Two of these posts hold the header to the bed of a 12 tonne shop press used in damp garages, each pulled with 63 kN at the overload setting; we need 8,000 a year. With heights from the floor and depths from the post's outer face, a loose 17 mm bed pin crosses the post 22 mm deep at any of eight heights, 84 to 714 mm in 90 mm steps, and two 20 mm sleeves for the header bolts cross on the same line at 1,252.5 and 1,287.5 mm. A 4 mm foot angle with a 6 mm root radius lies against the outer face and runs in under the post, held by two M10 bolts 29 mm up and 47 mm apart, while bed and carriage slide past with 104 mm between their side guides and their end edges 48 mm deep.

The post works in tension and has to seat a pin at eight heights. A rolled 100 × 46 mm channel in S355, open side inward, needs only sawing and drilling: the flat 4.5 mm web takes the foot, and the two 7.6 mm flanges hold pin and sleeves at both sides. Across a pair of pin holes the direct stress is 63,000 N / 821 mm² = 77 MPa. The pull runs off the channel's centroid, so I estimate 170 MPa in all, still to be tested.

Pin holes are 18 mm, so a 17 mm pin slides in by hand. Sleeve holes are 20.24 mm. The post is 1,300 mm long and starts 10 mm above the floor, which clears the foot's 4 mm leg and 6 mm root radius. Its 100 mm depth leaves 4 mm between the guides for rolling tolerance and powder coat, and the flange edges stay 2 mm clear of bed and carriage. The web also has two 9 mm holes.

The part in OpenSCAD (millimetres):

```openscad
// Upright. z = 0 is its lower end, 10 mm above the floor; HOLE_Z, WEB_HOLE_Z, HEADER_Z and FOOT_BOLT_Z count from the floor.

$fn = 96;

HEIGHT = 1310;
POST_D = 100;
POST_FLANGE = 46;
POST_WEB = 4.5;
POST_T = 7.6;
POST_ROOT = 7;
BEAM_H = 80;
TOE_R = 4;
FOOT_ROOT = 6;
ANGLE_T = 4;
POST_Z = ANGLE_T + FOOT_ROOT;  // the uprights end above the feet's root radius
POST_L = HEIGHT - POST_Z;
GAUGE = 22;  // from an upright's back to its line of holes
PIN_HOLE = 18;
HOLE_Z = 84;
HOLE_PITCH = 90;
HOLES = 8;
WEB_HOLE = 9;
WEB_HOLE_Z = 243;
M10_HOLE = 11;
HEADER_PITCH = 35;
SLEEVE_HOLE = 20.24;
HEADER_Z = HEIGHT - BEAM_H / 2;
FOOT_BOLT_Y = 23.5;
FOOT_BOLT_Z = 29;
SIDES = [-1, 1];
POST_FLANGE_HOLES = [
    for (k = [0 : HOLES - 1]) [HOLE_Z + k * HOLE_PITCH - POST_Z, PIN_HOLE],
    for (s = SIDES) [HEADER_Z + s * HEADER_PITCH / 2 - POST_Z, SLEEVE_HOLE]
];
POST_WEB_HOLES = [[FOOT_BOLT_Z - POST_Z, M10_HOLE], [WEB_HOLE_Z - POST_Z, WEB_HOLE]];
eps = 0.1;

// Points of a quarter arc about c, from angle a, turning by dir * 90 degrees.
function quarter(c, r, a, dir) =
    let (n = $fn / 4)
    [for (i = [0 : n]) c + r * [cos(a + dir * 90 * i / n), sin(a + dir * 90 * i / n)]];

// Hot-rolled channel with parallel flanges; its back lies on x = 0.
module channel(depth, flange, web, thickness, root) {
    inner = depth / 2 - thickness;
    half = concat(
        [[0, 0], [web, 0]],
        quarter([web + root, inner - root], root, 180, -1),
        quarter([flange - TOE_R, inner + TOE_R], TOE_R, 270, 1),
        [[flange, depth / 2], [0, depth / 2]]
    );
    polygon(half);
    mirror([0, 1]) polygon(half);
}

difference() {
    linear_extrude(POST_L)
        channel(POST_D, POST_FLANGE, POST_WEB, POST_T, POST_ROOT);

    for (hole = POST_FLANGE_HOLES)
        translate([GAUGE, 0, hole[0]])
            rotate([90, 0, 0])
                cylinder(d = hole[1], h = POST_D + 2 * eps, center = true);

    for (hole = POST_WEB_HOLES, s = SIDES)
        translate([-eps, s * FOOT_BOLT_Y, hole[0]])
            rotate([0, 90, 0])
                cylinder(d = hole[1], h = POST_WEB + 2 * eps);
}
```
